Design the outboard one of two parallel links that carry a derailleur's cage across the sprockets. Measure x forward from the rear pin, y inboard, and z along the pins from the underside of their grip, in mm.

The pins are 4.42 across, 60 apart, with heads below z 0 and tails riveted over at z 20. The aluminium and nylon knuckles that turn on them fill z 3.12 to 17.38.

The link also carries the two screws that limit the travel: M4x18, head 7 x 2.6, with a locking patch. They point inboard at x 18 and x 44.5, both at z 1.8. Their tips stand at y 9, and each must be able to go in 3 further.

A return spring, 9.2 across, runs from the rear knuckle to the front pin of the inboard link. At the inner stop its axis passes x 18 at y 6.8 and z 10.05.

At the inner stop a rider's thumb puts 125 N across the link on the front pin and 417 N on the tip of the screw at x 18. Stones and mud hit the outboard side. Yearly need: 100,000.

The link has to fork over both knuckles and hold two long threads, which sheet can't offer without added nuts. A die casting in A380 gives both in one shot.

Its section is a channel open toward the inboard side, so one core forms it. With their draft the flanges are 2.7 to 2.9 and 2.2 to 2.4 mm thick, at least 14.5 mm apart, and clear the 14.26 mm knuckles. The pin holes are reamed in line to 4.5 mm.

The web is thickened inside against twisting, and two shallow recesses outside leave it 4.4 mm thick. The loaded screw is balanced by 417 x 18 / 60 = 125 N across the link at the front pin, which bends it with 125 x 42 = 5,250 N mm at the screw. The web alone, 14.5 x 4.4 mm, would see 112 MPa against a yield of about 160, and the flanges help.

Each screw runs in a tapered boss, with 9.8 mm of thread at x 18 and 11.3 mm at x 44.5. The screws can go in 3.2 mm further before their heads meet the floors of cast seats, 7.4 mm across.

The boss at x 18 is the shorter one because of the return spring. If it ended at y 5.5 like the other, the spring would pass its end by only 0.03 mm at the inner stop, and the link has 0.12 mm of play along the pins, so the two could rub. It ends at y 4, which gives a gap of 0.6 mm.

The part in CadQuery (millimetres):

```python
"""Outer link."""

from math import radians, tan
import cadquery as cq

DRAFT = 1.5
M4 = 4
LINK_L = 60
HOLE_D = 4.5
OUTER_H, OUTER_FORK, EYE_R, WEB, WEB_IN = 20, (3, 17.5), 5.8, (1.3, 53), -4.8
LIMIT_X = (18, 44.5)
LIMIT_Z = 1.8
LIMIT_BOSS_R, LIMIT_SEAT, LIMIT_END = 4.1, -5.8, (4, 5.5)  # the boss at x 18 ends short of the return spring
BEAD_X, BEAD_Z, BEAD_R, BEAD_SPAN = (35, 38.5), 0.8, 1.6, (-6.6, 0.6)  # beads across the lower flange
OUTER_LINK = [(-EYE_R, -5.4, 5.6), (27, -8.6, 150), (LINK_L + EYE_R, -5.4, 5.6), (LINK_L + EYE_R, EYE_R, 5.6), (LINK_L - 2, EYE_R, 4),
              (LINK_L - 9, 1.5, 8), (9, 1.5, 8), (2, EYE_R, 4), (-EYE_R, EYE_R, 5.6)]
WEB_PAD = [(7, WEB_IN - 0.5), (WEB[1] - 0.5, WEB_IN - 0.5), (WEB[1] - 0.5, -3.5), (50, -1.8, 3), (12, -1.8, 6)]  # against twisting
PANELS = [[(9, 11, 0.8), (24, 11.5, 2), (25, 16.5, 1), (11, 16.5, 1)], [(26.5, 17.3, 0.8), (29, 13, 3), (51, 8.5, 1), (51, 17.3, 1)]]


def outline(corners):
    """A sketch from corners (x, y) or, for a rounded corner, (x, y, radius)."""
    points = [cq.Vector(c[0], c[1], 0) for c in corners]
    face = cq.Face.makeFromWires(cq.Wire.makePolygon(points, close=True))
    for point, (_, _, *radius) in zip(points, corners):
        if radius:
            corner = min(face.Vertices(), key=lambda v: (v.Center() - point).Length)
            face = face.fillet2D(radius[0], [corner])
    return cq.Sketch().face(face.outerWire())


def slope(length, angle=DRAFT):
    return length * tan(radians(angle))


def boss(x, start, end, r=LIMIT_BOSS_R, z=LIMIT_Z):
    """A length of a limit screw's boss or of a bead; it tapers from start to end."""
    length = abs(end - start)
    return cq.Solid.makeCone(r, r - slope(length), length, cq.Vector(x, start, z), cq.Vector(0, end - start, 0))


def outer_channel():
    """The room between the outer link's flanges, which runs out beside the web."""
    flare = slope(8 + EYE_R, 1)
    low, high = OUTER_FORK[0] - flare, OUTER_FORK[1] + flare
    draft = slope(20, 1)
    channel = (
        cq.Workplane("YZ", origin=(-9, 0, 0))
        .polyline([(8, low), (8, high), (-12, high - draft), (-12, low + draft)])
        .close()
        .extrude(LINK_L + 18)
    )
    draft = slope(13 + WEB_IN, 2)
    web = (
        cq.Workplane("XY", origin=(0, 0, -2))
        .polyline([(WEB[0], -13), (WEB[1], -13), (WEB[1] - draft, WEB_IN), (WEB[0] + draft, WEB_IN)])
        .close()
        .extrude(OUTER_H + 4)
    )
    channel = (
        channel.cut(web)
        .edges("|X")
        .edges(cq.selectors.BoxSelector((-9, WEB_IN - 0.1, -1), (LINK_L + 9, WEB_IN + 0.1, OUTER_H + 1)))
        .fillet(0.6)
    )
    channel = channel.cut(cq.Workplane("XY").placeSketch(outline(WEB_PAD)).extrude(OUTER_H))
    for x, end in zip(LIMIT_X, LIMIT_END):
        channel = channel.cut(boss(x, WEB_IN - 1, end))
    return channel


def outer_link_casting():
    link = (
        cq.Workplane("XY", origin=(0, 0, -0.05))
        .placeSketch(outline(OUTER_LINK))
        .extrude(OUTER_H + 0.1)
        .faces("|Z")
        .edges()
        .fillet(0.9)
    )
    # the flanges' outer faces fall away on both sides of y = 0
    draft = slope(10, 1)
    side = (
        cq.Workplane("YZ", origin=(-9, 0, 0))
        .polyline([(-10, draft), (0, 0), (10, draft), (10, OUTER_H - draft), (0, OUTER_H), (-10, OUTER_H - draft)])
        .close()
        .extrude(LINK_L + 18)
    )
    link = link.intersect(side)
    for x, end in zip(LIMIT_X, LIMIT_END):
        for y in (LIMIT_SEAT, end):
            link = link.union(boss(x, 0, y))
    for x in BEAD_X:
        for y in BEAD_SPAN:
            link = link.union(boss(x, 0, y, BEAD_R, BEAD_Z))
    link = link.cut(outer_channel())
    for panel in PANELS:
        link = link.cut(cq.Workplane("XZ", origin=(0, -9, 0)).placeSketch(outline(panel)).extrude(-2.8, taper=8))
    for x in LIMIT_X:
        link = link.cut(cq.Solid.makeCone(3.7, 4, 5, cq.Vector(x, LIMIT_SEAT, LIMIT_Z), cq.Vector(0, -1, 0)))
    return link


result = (
    outer_link_casting()
    .copyWorkplane(cq.Workplane("XZ", origin=(0, -10, 0)))
    .pushPoints([(x, LIMIT_Z) for x in LIMIT_X])
    .hole(M4)
    .copyWorkplane(cq.Workplane("XY", origin=(0, 0, OUTER_H + 1)))
    .pushPoints([(0, 0), (LINK_L, 0)])
    .hole(HOLE_D)
)
```
